The body of a crop-spraying drone is two flat plates held apart by small supports.

- Hold the plates' facing sides 42 mm apart.
- Each plate is 3 mm thick with a 3.4 mm hole on the support's axis. An M3 x 8 button-head screw comes through from outside at each end.
- Each screw may clamp with up to 1 kN. A hard landing adds about 25 N of compression from the batteries.
- One support stands between two cables whose facing sides are 9.5 mm apart; all are to be alike.
- Damp air with traces of crop chemical.
- 2,400 a year.

The length is settled: 42 mm, the same on every piece, because the pieces set the gap together. I turn it from 6061 bar, which faces both ends square and drills them on one axis. It is then tumbled and anodised against the damp.

A diameter of 7 mm leaves 1.25 mm to the cable on each side. Round an M3 thread it leaves π/4 x (7² − 3²) = 31 mm² of metal, so 1 kN of clamping gives 32 MPa and the landing load hardly counts.

The screw reaches 8 − 3 = 5 mm into the spacer. I make each threaded hole 9 mm deep, so the screw can't bottom before its head clamps. The middle 24 mm stays solid. Both ends are the same, so it can't be fitted upside down.

CAD program (build123d, mm):

```python
"""Hub spacer."""

from functools import cache
from build123d import *

HUB_GAP = 42
SPACER_D, SPACER_THREAD = 7, 9


def revolved(profile):
    """A turned piece from its half section, (radius, height)."""
    with BuildPart() as piece:
        with BuildSketch(Plane.XZ):
            Polygon(*profile, align=None)
        revolve(axis=Axis.Z)
    return piece.part


def tapped_post(d, length, screw, depth):
    r = screw / 2
    return revolved([(r, 0), (d / 2, 0), (d / 2, length), (r, length), (r, length - depth), (0, length - depth), (0, depth), (r, depth)])


@cache
def make_hub_spacer():
    return tapped_post(SPACER_D, HUB_GAP, 3, SPACER_THREAD)


result = make_hub_spacer()
```
